Behind a cryostat microtome's right panel, one part must hold the bearing housings of the handwheel shaft and the crank's drive shaft, and the idler of the belt between them, against the chamber's foam; 400 a year. In mm forward and up from the drive shaft, and out from the foam, the wheel shaft is at 321/95 and the idler's 6 mm stud at 102/2; each housing has a 44 mm spigot and three M5 screws at radius 31, one straight above the axis. The deck, 162 below, has 5.5 mm holes at 88 and −42 forward, 22 out; M4 screws, 18 out, come down through a panel that falls 6.5° forward, meeting its underside at 347/153 and 307/158; the side panel is 34 out, and the wheel shaft carries up to 50 N from the hand, 126 out, with 168 N of belt pull, 23 out.

Both shafts and the idler sit in one plate, so the 335 mm between the shafts is set by a single laser cut and not by assembly. The plate is 4 mm steel, folded and zinc plated.

Flanges 31 mm deep turn outward at the bottom and the top. They reach the deck's screws and the panel's screws, and end 3 mm short of the side panel. The top flange follows the panel's 6.5° slope. Its two M4 holes are tapped in the sheet itself, where 4 mm gives almost six turns of thread.

Bores of 44.2 mm centre the housings. Beside the wheel shaft's bore and its upper screw hole, about 82 mm of plate height is left. If one side took both loads, the stress there would be 6 × (50 × 124 + 168 × 21) / (82 × 4²) = 44 MPa, which is low for this steel.

CAD program (build123d, mm):

```python
"""Drive plate, placed as in the cabinet: x runs rearward, z up and -y outward.

The drive shaft's axis lies at x = 198, z = 802, and the foam's face at y = -264.
"""

from math import cos, radians, sin, tan
from build123d import *

X, Y, Z = Vector(1, 0, 0), Vector(0, 1, 0), Vector(0, 0, 1)
ADD = Mode.ADD
CUT = Mode.SUBTRACT
BOTH = (-1, 1)


def at(point, way=Z, across=None):
    """The place whose z axis points along way."""
    return Plane(origin=point, x_dir=across, z_dir=way).location


def on(frame, *point):
    return (frame * Pos(*point)).position


def polar(r, angle):
    return r * cos(radians(angle)), r * sin(radians(angle))


PANEL = 2
SEAM_Z = 974
SEAM_SLOPE = 6.5
TOP = Pos(0, 0, SEAM_Z) * Rot(0, -SEAM_SLOPE, 0)
FLANGE_Y = 282
DECK_Z = 640
RIM_SCREWS = [(u, s * FLANGE_Y) for s in BOTH for u in (-150, -110, 120, 380)]  # the first two also hold the drive plate
FOAM_HALF = 264
MICROTOME = Pos(131, -15, 730)
MID_Z = 92
CRANK_X = 67
YOKE_Z = -20
WHEEL_AT = (-123, 897)
CRANK_AT = (on(MICROTOME, CRANK_X, 0, 0).X, on(MICROTOME, 0, 0, MID_Z + YOKE_Z).Z)
HOUSINGS = [at((x, -FOAM_HALF, z), -Y, X) for x, z in (WHEEL_AT, CRANK_AT)]
HOUSING_HOLES = [polar(31, a) for a in (90, 210, 330)]
IDLER_AT = (90, 804)
IDLER_THROW = 6
IDLER = at((IDLER_AT[0], -FOAM_HALF, IDLER_AT[1]), -Y, X)


def spot(axis, u, v, w):
    return Vector({"x": (w, u, v), "y": (u, w, v), "z": (u, v, w)}[axis])


def rounded(points, radii, closed=True):
    """A wire through the points, with its corners rounded."""
    corners = []
    for k, (p, r) in enumerate(zip(points, radii)):
        a, b = (points[k - 1] - p).normalized(), (points[(k + 1) % len(points)] - p).normalized()
        half = radians(a.get_angle(b)) / 2
        corners.append((p + a * (r / tan(half)), p + (a + b).normalized() * (r / sin(half) - r), p + b * (r / tan(half))) if r else (p,))
    edges = []
    for this, following in zip(corners, corners[1:] + corners[:closed]):
        edges += [Edge.make_three_point_arc(*this)] if len(this) > 1 else []
        edges += [Edge.make_line(this[-1], following[0])] if (this[-1] - following[0]).length > 1e-5 else []
    return Wire(edges)


def section(axis, points, level=0):
    return Face(rounded([spot(axis, *p[:2], level) for p in points], [sum(p[2:]) for p in points]))


def prism(axis, points, span, mode=ADD):
    extrude(section(axis, points, min(span)), max(span) - min(span), dir=spot(axis, 0, 0, 1), mode=mode)


def rods(d, places, way, length, mode=ADD):
    add([Solid.make_cylinder(d / 2, length, Plane(origin=p, z_dir=way)) for p in places], mode=mode)


def holes(d, places, way, depth):
    rods(d, places, way, depth, CUT)


def shifted(points, gaps, closed=True):
    """The corners of a line whose sides are each moved to their left by a gap."""
    p = [Vector(*q[:2]) for q in points]
    normals = [Z.cross(b - a).normalized() for a, b in zip(p, p[1:] + p[:closed])]
    out = []
    for k, q in enumerate(p):
        i, j = (k - 1, k) if closed else (max(k - 1, 0), min(k, len(normals) - 1))
        m, n, c = normals[i], normals[j], normals[i].dot(normals[j])
        q += m * gaps[i] if i == j else (m * (gaps[i] - c * gaps[j]) + n * (gaps[j] - c * gaps[i])) / (1 - c * c)
        out.append((q.X, q.Y))
    return out


def pan(axis, points, level, t, flanges):
    """Sheet with its outside at level and square flanges toward the sign of t: {side: (height, short at its start, short at its end)}."""
    r, up = abs(t), spot(axis, 0, 0, t / abs(t))
    floor = shifted(points, [2 * r * (k in flanges) for k in range(len(points))])
    prism(axis, floor, (level, level + t))
    for k, (height, first, last) in flanges.items():
        a, b = floor[k], floor[(k + 1) % len(floor)]
        run = spot(axis, b[0] - a[0], b[1] - a[1], 0)
        out, start = spot(axis, b[1] - a[1], a[0] - b[0], 0).normalized(), spot(axis, *a, level) + run.normalized() * first
        corners = [start + out * u + up * v for u, v in ((0, 0), (2 * r, 0), (2 * r, height), (r, height), (r, r), (0, r))]
        extrude(Face(rounded(corners, [0, 2 * r, 0, 0, r, 0])), run.length - first - last, dir=run.normalized())


def way_of(place):
    return Plane(place).z_dir


DRIVE_SCREWS = [(x, -286, DECK_Z + 4) for x in (110, 240)]

outline = [(70, DECK_Z), (280, DECK_Z), (280, 850), (-66, 945), *((q.X, q.Z) for q in (on(TOP, u, 0, -PANEL) for u in (-70, -180))), (-168, 860), (70, 680)]
with BuildPart() as p:
    pan("y", outline, -FOAM_HALF, -4, {0: (31, 0, 0), 4: (31, 0, 0)})
    holes(44.2, [h.position for h in HOUSINGS], -Y, 4)
    holes(5.5, [on(h, *q, 0) for h in HOUSINGS for q in HOUSING_HOLES], -Y, 4)
    holes(6, [on(IDLER, IDLER_THROW, 0, 0)], -Y, 4)
    holes(5.5, DRIVE_SCREWS, -Z, 4)
    holes(4, [on(TOP, *q, 0) for q in RIM_SCREWS[:2]], -way_of(TOP), 7)

result = p.part
```
